Two of these carry each of a pool robot's four soft brushes on its shaft, one from either end, so 160,000 are needed a year. The brush sleeve is TPE, 124 mm long, with a bore of 48.8 mm at its ends that narrows at 0.85° a side to the middle; four inner keys, up to 3.2 mm wide and about 1.8 mm high, start 14 mm in from each end. The shaft is a hexagon, 9.525 mm across flats. At each end a fixed stop, up to 18 mm across, reaches 5 mm into the brush and limits its end play. A foam float fills the middle 57.6 mm of the sleeve out to 21.4 mm radius. The brush must flood and drain quickly when the machine goes in and out of the pool. A jam puts 1.6 N m on each hub.

The sleeve is too soft to drive by its bore alone, so the hub supports it over 54 mm from each end. The outside has the bore's own taper of 0.85°, which also gives the mould its draft. It is 0.04 mm a side smaller than the bore, as room for the glue, so the taper doesn't seat it: it would wedge only 2.7 mm deeper, and the slots' ends meet the keys after 1 mm. The hub must be held flush with the sleeve's end while the glue sets. ABS is stiff, cheap at this number and easy to glue.

Four slots take the sleeve's keys. At about 23 mm radius, 1.6 N m is 70 N, or 17 N a key, before the glue carries anything.

A 2.5 mm web, 9 mm inside the end, joins the outer wall to a central tube with the hexagon. The hole is 0.1 mm over size at its inner end and opens outward for draft. Four ribs back the web. The tube's nose ends 5.5 mm in, which leaves 0.5 mm to the stop, and its other end stops just short of the float.

Four 7 mm holes in the web let air out and water through, so the brush keeps little air or water.

The part in build123d (millimetres):

```python
"""Brush hub. One goes into each end of a sleeve, along -z. Slots take the sleeve's keys, the hexagon takes the shaft, and the nose keeps the brush in its place."""

import math
from build123d import *

SLEEVE_R = 27
SLEEVE_T = 2.6
SHAFT_HEX = 9.525
HUB_L, HUB_FLANGE, HUB_KEYS, HUB_NOSE = 54, 2.5, 4, 5.5
HUB_WEB, HUB_VENT_D, HUB_VENT_R = 9, 7, 16   # the web's depth in the hub, and the holes in it through which a brush floods and drains


def tan(degrees):
    return math.tan(math.radians(degrees))


def polar(radius, degrees, centre=(0, 0)):
    return centre[0] + radius * math.cos(math.radians(degrees)), centre[1] + radius * math.sin(math.radians(degrees))


def peg(at, diameter, length, way=(0, 0, 1), draft=0.75):
    """A round boss or core pin that narrows along `way`."""
    plane = Plane(at, z_dir=way)
    return Solid.make_cone(diameter / 2, diameter / 2 - length * tan(draft), length, plane) if draft else Solid.make_cylinder(diameter / 2, length, plane)


def pad(x0, x1, y0, y1, z0, z1, r=0.0, draft=1.0, plane=Plane.XY):
    """A block with round corners that narrows from z0 to z1."""
    wires = []
    for z, less in ((z0, 0), (z1, abs(z1 - z0) * tan(draft))):
        a, b, c, d = min(x0, x1) + less, max(x0, x1) - less, min(y0, y1) + less, max(y0, y1) - less
        wire = Wire.make_polygon([(a, c, z), (b, c, z), (b, d, z), (a, d, z)])
        wires.append(plane * (Face(wire).fillet_2d(max(r - less, 0.3), wire.vertices()).outer_wire() if r else wire))
    return Solid.make_loft(wires, ruled=True)


def tapered(outlines, z0, z1):
    """A solid from one polygon at z0 to a like one at z1."""
    return Solid.make_loft([Wire.make_polygon([(*point, z) for point in outline]) for outline, z in zip(outlines, (z0, z1))], ruled=True)


def hexagon(across_flats):
    return [polar(across_flats / math.sqrt(3), 60 * i) for i in range(6)]


SLEEVE_BORE, SLEEVE_DRAFT, BORE_DRAFT = SLEEVE_R - SLEEVE_T, 0.55, 0.85

mouth, tip, web = SLEEVE_BORE - 0.04, SLEEVE_BORE - 0.04 - HUB_L * tan(BORE_DRAFT), -HUB_WEB
with BuildPart() as hub:
    with BuildSketch(Plane.XZ):
        Polygon((0, -HUB_NOSE), (7.5, -HUB_NOSE), (7.6, web), (mouth - 2.2, web), (mouth - 2, 0), (mouth, 0), (tip + 0.02, 2 - HUB_L), (tip - 0.6, -HUB_L), (tip - 1.5, -HUB_L), (tip - 2, web - HUB_FLANGE),
                (7.6, web - HUB_FLANGE), (7.3, web - 24), (0, web - 24), align=None)
    revolve(axis=Axis.Z)
    with PolarLocations(0, HUB_KEYS):
        add(pad(SLEEVE_BORE - 4, SLEEVE_R, -2.1, 2.1, -HUB_L - 1, -13, draft=SLEEVE_DRAFT), mode=Mode.SUBTRACT)
    with PolarLocations(0, HUB_KEYS, 45):
        add(pad(6.5, tip - 1, -0.9, 0.9, web - HUB_FLANGE, web - 18, draft=SLEEVE_DRAFT))
    with PolarLocations(HUB_VENT_R, HUB_KEYS):
        add(peg((0, 0, web), HUB_VENT_D, HUB_FLANGE, (0, 0, -1), 1), mode=Mode.SUBTRACT)
    add(tapered([hexagon(SHAFT_HEX + 0.1), hexagon(SHAFT_HEX + 0.66)], web - 24, -HUB_NOSE), mode=Mode.SUBTRACT)

result = hub.part
```
